In the robot's wrist, one hollow bevel gear turns the bend drive through a right angle. The two axes cross at zero; distances run back from there.

Mate: an equal gear, 25 teeth, module 2.5. Torque peaks at 37 N m, at 1,960 rpm.

Outside: bearings 50 x 72 x 12 at 90 to 102 and 203 to 215, and a 50 mm lip seal at 220 to 228. The part enters from behind through a 68 mm bore.

Inside, a separate shaft turns on two 15 x 32 x 9 bearings, 33 to 42 and 73 to 82. It is 22 mm across from 85 to 198, with a 22 x 30 x 7 seal at 187 to 194. Its own bevel gear fills the space ahead of 24, with a 25 mm hub reaching back to 31.

The drive shaft comes from behind: 32-tooth spline, module 1, its end at 202, teeth back to 219. Grease ahead of both seals, which keep it out of the long shafts behind. One per robot, 1,000 yearly.

Gear and shank are one piece, since a keyed joint would find no room between the inner bearings and a 50 mm shank.

The inner gear ends at 24, so the teeth start at 26, which leaves them about 7 mm of width. 37 N m then puts 1,300 N on them: roughly 200 MPa at the roots, and 1,000 MPa of pressure on the flanks, which is more than tempered steel bears for long. That calls for 16MnCr5 with a hardened case. The tips are 66 mm across and pass the 68 mm bore.

Behind the teeth the body is 56 mm across up to 90, where it steps to 50 as the front bearing's shoulder. A circlip at 215 holds the rear one, and the shank runs on to 230 under the seal.

The bore is 32 mm to a shoulder at 82, with a circlip groove ahead of the front bearing. It narrows to 25 mm, then opens for the seal. The spline ends in a 4 mm undercut for the broach, whose far wall stops the drive shaft.

It is turned, broached, tooth-milled, hardened, and ground along the whole 32 mm bore and the whole 50 mm shank: the rear inner bearing slides through all of the bore, the front 50 mm bearing slides over all of the shank, and the seal there needs a land without grinding lead. The 50 mm bearings go on warm, so as not to score that land.

CAD program (build123d, mm):

```python
"""Shank mitre. Drives the bend; the twist stub runs inside it.

The origin is the wrist centre, where the two axes cross, and z points forward: what the brief puts at 90 lies at z = -90.
"""

import math
from typing import NamedTuple
from build123d import *

FOREARM_L = 1250
HEADING = -90
STOCK = 4  # machining stock on castings
TIGHT = 0.012  # interference of a bearing's ring, on the diameter
LEAD = 0.5  # lead-in chamfer
DOWEL_PLAY, DOWEL_FLOAT = 0.02, 1  # a clocking dowel in its slot: across it, and each way along it
WAYS = {"+X": (1, 0, 0), "-X": (-1, 0, 0), "+Y": (0, 1, 0), "-Y": (0, -1, 0), "+Z": (0, 0, 1), "-Z": (0, 0, -1)}


def facing(way, x=0, y=0, z=0):
    """A frame at the point, with its z along the way."""
    return Plane((x, y, z), x_dir=WAYS["+Y" if way[1] == "X" else "+X"], z_dir=WAYS[way]).location


def polar(r, angle):
    return r * math.cos(math.radians(angle)), r * math.sin(math.radians(angle))


def evenly(count, first=0):
    return [first + 360 * k / count for k in range(count)]


def circle_of(at, d, angles, z=0):
    return [at * Pos(*polar(d / 2, angle), z) for angle in angles]


def box(u0, u1, v0, v1, r=0):
    return [(u0, v0, r), (u1, v0, r), (u1, v1, r), (u0, v1, r)]


def corners(points):
    """The points that an outline passes at each corner (u, v, size): one if sharp, two for a chamfer (size < 0), three for a radius."""
    passed = []
    for before, (u, v, *size), after in zip(points[-1:] + points, points, points[1:] + points[:1]):
        here, size = Vector(u, v), size[0] if size else 0
        back, on = ((Vector(*p[:2]) - here).normalized() for p in (before, after))
        half = math.radians(back.get_angle(on)) / 2
        if size > 0:
            passed.append((here + back * (size / math.tan(half)), here + (back + on).normalized() * (size / math.sin(half) - size), here + on * (size / math.tan(half))))
        else:
            passed.append((here - back * size, here - on * size) if size else (here,))
    return passed


def outline(points):
    """A sketch from the corners of its outline."""
    passed = corners(points)
    with BuildSketch() as flat:
        with BuildLine():
            for corner, following in zip(passed, passed[1:] + passed[:1]):
                if len(corner) > 1:
                    ThreePointArc(*corner) if len(corner) == 3 else Line(*corner)
                if (following[0] - corner[-1]).length > 1e-6:
                    Line(corner[-1], following[0])
        make_face()
    return flat.sketch


def slab(axis, shape, start, end, edge=0, draft=0):
    """An outline in (y, z), (x, z) or (x, y), extruded along X, Y or Z. With draft it narrows toward its end, and only that end's edge is rounded."""
    plane = {"X": Plane.YZ.offset(start), "Y": Plane.XZ.offset(-start), "Z": Plane.XY.offset(start)}[axis]
    way = Vector(WAYS["+" + axis]) * math.copysign(1, end - start)
    face = (plane * (outline(shape) if isinstance(shape, list) else shape)).face()
    with BuildPart() as part:
        extrude(face if face.normal_at().dot(way) > 0 else -face, abs(end - start), taper=draft)
        if edge:
            ends = part.edges().group_by(Axis((0, 0, 0), way))
            fillet(ends[-1] if draft else ends[0] + ends[-1], edge)
    return part.part


def turned(profile, at=Location()):
    """A profile in (radius, height), revolved about the frame's z."""
    with BuildPart() as part:
        revolve(Plane.XZ * outline(profile), Axis.Z)
    return at * part.part


def cut(*tools):
    add([solid for tool in tools for solid in tool.solids()], mode=Mode.SUBTRACT)


class Pocket(NamedTuple):
    """An outline milled to depth under the frame."""
    name: str
    at: Location
    shape: list
    depth: float = 0
    above: float = STOCK + 1

    def solids(self):
        return (self.at * slab("Z", self.shape, -self.depth, self.above)).solids()


def dowel_slot(name, at, d, depth):
    """For a dowel that clocks a piece about a pilot or a first dowel. It points at that, along the frame's x, so the distance between the two may stray"""
    r = (d + DOWEL_PLAY) / 2
    return Pocket(name, at, box(-r - DOWEL_FLOAT, r + DOWEL_FLOAT, -r, r, r), depth, 1)


def flipped(places):
    return [at * Rot(180, 0, 0) for at in places]


MITRE_MODULE = 2.5
SPLINE_MODULE, SPLINE_TEETH = 1, {"roll": 46, "bend": 32, "twist": 14}
SHAFT_ENTRY, SPLINE_ENTRY = 28, {"roll": 14, "bend": 17, "twist": 20}  # at the wrist: plain mouths centre the shafts, then the reducer's pilot enters, then one spline after the other
SPLINE_PLAY, SPLINE_UNDERCUT = 0.02, 4  # a blind spline's broach and its chips run out into the undercut
PRESSURE_ANGLE = 20
MITRE_BACKLASH = 0.04  # the mitres are case-hardened, and their shims set the mesh


class Mitre(NamedTuple):
    """One of a pair of equal straight bevel gears. Its apex is the origin, and its front and back lie under it."""
    teeth: int
    front: float
    back: float
    bore: float
    hub_d: float

    def cone(self):
        return MITRE_MODULE * self.teeth / math.sqrt(2)

    def on_back_cone(self, height):
        """Radius and z of the point that lies so far above the pitch cone."""
        return (self.cone() + height) / math.sqrt(2), (height - self.cone()) / math.sqrt(2)

    def rim(self):
        """The blank's outline from its front face, over the tips, to its hub."""
        (tip, tip_z), (heel, heel_z) = self.on_back_cone(MITRE_MODULE), self.on_back_cone(-1.55 * MITRE_MODULE)
        return [(tip * self.front / -tip_z, -self.front), (tip, tip_z), (heel, heel_z), (self.hub_d / 2, heel_z)]

    def flank(self):
        """Half a tooth gap on the back cone, in (width, height): the middle of its root, its foot, and three points of the flank."""
        tip = gap_points(MITRE_MODULE, self.teeth * math.sqrt(2), MITRE_BACKLASH)[-1]
        pitch_line = math.pi * MITRE_MODULE / 4 + MITRE_BACKLASH / 2
        return [(0, -1.25 * MITRE_MODULE), (0.55 * MITRE_MODULE, -0.88 * MITRE_MODULE), (0.64 * MITRE_MODULE, -0.48 * MITRE_MODULE), (pitch_line, 0), (tip[1] + 0.06 * MITRE_MODULE, 1.2 * MITRE_MODULE)]

    def point(self, width, height, share):
        """A point of the gap on +x, at that share of the way from the apex to the back cone."""
        r, z = self.on_back_cone(height)
        return Vector(r, width, z) * share

    def gaps(self):
        root, foot, *flank = self.flank()
        sections = []
        for share in (0.58, 1.05):
            with BuildLine() as section:
                left, right = ([self.point(side * width, height, share) for width, height in (foot, *flank)] for side in (-1, 1))
                ThreePointArc(left[0], self.point(*root, share), right[0])
                for side in (left, right):
                    Line(*side[:2])
                    ThreePointArc(*side[1:])
                Line(left[-1], right[-1])
            sections.append(section.wire())
        gap = Solid.make_loft(sections, ruled=True)
        return [Rot(0, 0, angle) * gap for angle in evenly(self.teeth)]


BEND_GEAR, TWIST_GEAR = Mitre(25, 26, 46, 20, 34), Mitre(17, 15, 31, 14, 25)
SHIM_T = 2  # of the pack of shims behind a mitre gear, which sets its mesh
MITRE_SEAT = TWIST_GEAR.back + SHIM_T  # from a twist mitre's apex to the bearing or shoulder behind it


def half_gap(module, teeth, backlash, radius):
    """Degrees from the middle of a tooth gap to its involute."""
    r, angle = module * teeth / 2, math.radians(PRESSURE_ANGLE)
    pressure = math.acos(min(r * math.cos(angle) / radius, 1))
    return math.degrees((math.pi * module / 2 + backlash) / (2 * r) - math.tan(angle) + angle + math.tan(pressure) - pressure)


def gap_points(module, teeth, backlash):
    """One side of a tooth gap that lies on +x: the middle of its root, its foot, and three points of the involute, the last just outside the tips."""
    r = module * teeth / 2
    root, tip = r - 1.25 * module, r + 1.2 * module
    start = max(r * math.cos(math.radians(PRESSURE_ANGLE)), root + 0.45 * module)
    return (root, 0), *(polar(radius, half_gap(module, teeth, backlash, radius)) for radius in (root + 0.3 * module, start, (start + tip) / 2 - 0.1 * module, tip))


def spline_hole(teeth):
    """Corners of the broached hole for a spline, with a tooth on +x."""
    first, last, facets = spline_bore(teeth) / 2 + 0.05, SPLINE_MODULE * (teeth / 2 + 1.2), round(22 / math.sqrt(teeth))
    side = [(r, half_gap(SPLINE_MODULE, teeth, -1.5 * SPLINE_PLAY, r)) for r in (first + (last - first) * k / facets for k in range(facets + 1))]
    return [polar(r, angle + way * lean) for angle in evenly(teeth) for way, points in ((-1, side[::-1]), (1, side)) for r, lean in points]


def spline_bore(teeth):
    """The hole that the broach starts from."""
    return SPLINE_MODULE * (teeth - 1.6)


def spline_span(axis, mouth):
    """Where the teeth of a hub in the wrist begin, and where they run out into the undercut."""
    return mouth + SHAFT_ENTRY - SPLINE_ENTRY[axis], spline_stop(mouth) - SPLINE_UNDERCUT


def spline_stop(mouth):
    """The undercut's far wall, which keeps the shaft from sliding forward."""
    return mouth + SHAFT_ENTRY + 0.5


def spline_mouth(axis, mouth):
    """Corners of that hub's bore, from its plain mouth to the far wall of its undercut."""
    wide, bore, (start, end) = SPLINE_MODULE * (SPLINE_TEETH[axis] / 2 + 1.3), spline_bore(SPLINE_TEETH[axis]) / 2, spline_span(axis, mouth)
    return [(wide, mouth, -1), (wide, start), (bore, start, -1), *undercut(bore, wide + 0.3, end, spline_stop(mouth))]


def undercut(r, floor, start, end):
    """Corners of a groove in a turned profile."""
    return [(r, start), (floor, start), (floor, end), (r, end)]


def front_spline(axis, mouth):
    return slab("Z", spline_hole(SPLINE_TEETH[axis]), *spline_span(axis, mouth))


class Reducer(NamedTuple):
    ratio: float
    flange_d: float
    pilot_d: float
    carrier_d: float
    depths: tuple  # of the case's nose, the two faces of its flange, its tail, and the carrier's end
    case_bolts: tuple  # size, circle, angles
    carrier_bolts: tuple
    core: list  # the carrier's bore, from its face: (diameter, depth)
    tail_d: float  # of the carrier behind the case
    face_ring: float  # bore of the O-ring in the carrier's face
    dowel: tuple  # size, length, and its angle on the bolts' circle; it is pressed half-way into the carrier
    through: float = 0  # depth of the bolts' heads, if they pass through the carrier
    hub_d: float = 0  # of the carrier ahead of the case, if it is stepped down there

    def case_holes(self, at, face):
        return circle_of(at, *self.case_bolts[1:], -self.depths[face])

    def carrier_holes(self, at, z=0):
        return circle_of(at, *self.carrier_bolts[1:], z)

    def through_bolts(self, at):
        return flipped(self.carrier_holes(at, -self.through))

    def dowel_at(self, at):
        return at * Pos(*polar(self.carrier_bolts[1] / 2, self.dowel[2]))

    def dowel_slot(self, at):
        """In the link that lies on the carrier's face."""
        return dowel_slot("dowel slot", self.dowel_at(at) * Rot(0, 0, self.dowel[2]) * Rot(180, 0, 0), self.dowel[0], self.dowel[1] / 2 + 1)

    def flange_t(self):
        return self.depths[2] - self.depths[1]


WRIST_REDUCER = Reducer(81, 208, 178, 156, (5, 27, 43, 62, 66), (8, 194, evenly(16, 11.25)), (10, 108, evenly(12, 15)), [(80, 7), (68, 20), (56, 40), (66, 50), (56, 66)], 86, 124, (6, 16, 0), 45, 136)
BEARINGS = {"6002": (15, 32, 9), "6703": (17, 23, 4), "6905": (25, 42, 9), "6808": (40, 52, 7), "6909": (45, 68, 12), "6910": (50, 72, 12), "6912": (60, 85, 13), "6913": (65, 90, 13)}
STUB_SEAL = (22, 30, 7)
BORE_CLIP, SHAFT_CLIP = (32, 1.2, 33.7, 1.3), (50, 2, 47, 2.15)  # DIN 472 and 471: size, thickness, groove, its width
ROLL_FACE_X = 1042
WRIST_BACK_X = ROLL_FACE_X - FOREARM_L
PINION_BEARINGS_X = (-102, WRIST_BACK_X - WRIST_REDUCER.core[0][1])  # the roll's carrier clamps the rear one, over a spacer that is faced to suit
SHANK_END, STUB_END = -230, -198  # from the wrist centre
STUB_BEARINGS_Z = [-MITRE_SEAT - BEARINGS["6002"][2] - span for span in (0, 40)]
STUB_SEAL_Z = STUB_END + 4
SHANK_R, SHANK_CLIP_Z, SHANK_SPLINE_END = (BEARINGS["6910"][0] + TIGHT) / 2, PINION_BEARINGS_X[1], spline_stop(SHANK_END) + 2
SHANK_MITRE = [*BEND_GEAR._replace(hub_d=56).rim(), (28, PINION_BEARINGS_X[0] + 12), (SHANK_R, PINION_BEARINGS_X[0] + 12), (SHANK_R, SHANK_CLIP_Z), (SHAFT_CLIP[2] / 2, SHANK_CLIP_Z), (SHAFT_CLIP[2] / 2, SHANK_CLIP_Z - SHAFT_CLIP[3]),
               (SHANK_R, SHANK_CLIP_Z - SHAFT_CLIP[3]), (SHANK_R, SHANK_END, -1.5), *spline_mouth("bend", SHANK_END), (spline_bore(SPLINE_TEETH["bend"]) / 2, SHANK_SPLINE_END), (STUB_SEAL[1] / 2, SHANK_SPLINE_END + 1),
               (STUB_SEAL[1] / 2, STUB_SEAL_Z + STUB_SEAL[2]), (12.5, STUB_SEAL_Z + STUB_SEAL[2]), (12.5, STUB_BEARINGS_Z[1]), (16, STUB_BEARINGS_Z[1]),
               (16, -MITRE_SEAT), (BORE_CLIP[2] / 2, -MITRE_SEAT), (BORE_CLIP[2] / 2, BORE_CLIP[3] - MITRE_SEAT), (16, BORE_CLIP[3] - MITRE_SEAT), (16, -BEND_GEAR.front, -LEAD)]
ROOT = Rot(0, 0, HEADING)


def sections(points):
    """Frames along a line of points, each turned no more than the line bends. This part does not use them."""
    side, before, frames = (ROOT * facing("+Y")).z_axis.direction, points[0][2], []
    for body, at, heading in points:
        if before.cross(heading).length > 1e-6:
            side = side.rotate(Axis((0, 0, 0), before.cross(heading)), before.get_angle(heading))
        frames.append((body, Plane(at, x_dir=side, z_dir=heading).location))
        before = heading
    return frames


with BuildPart() as mitre:
    add(turned(SHANK_MITRE))
    cut(*BEND_GEAR.gaps())
    cut(front_spline("bend", SHANK_END))

result = mitre.part
```
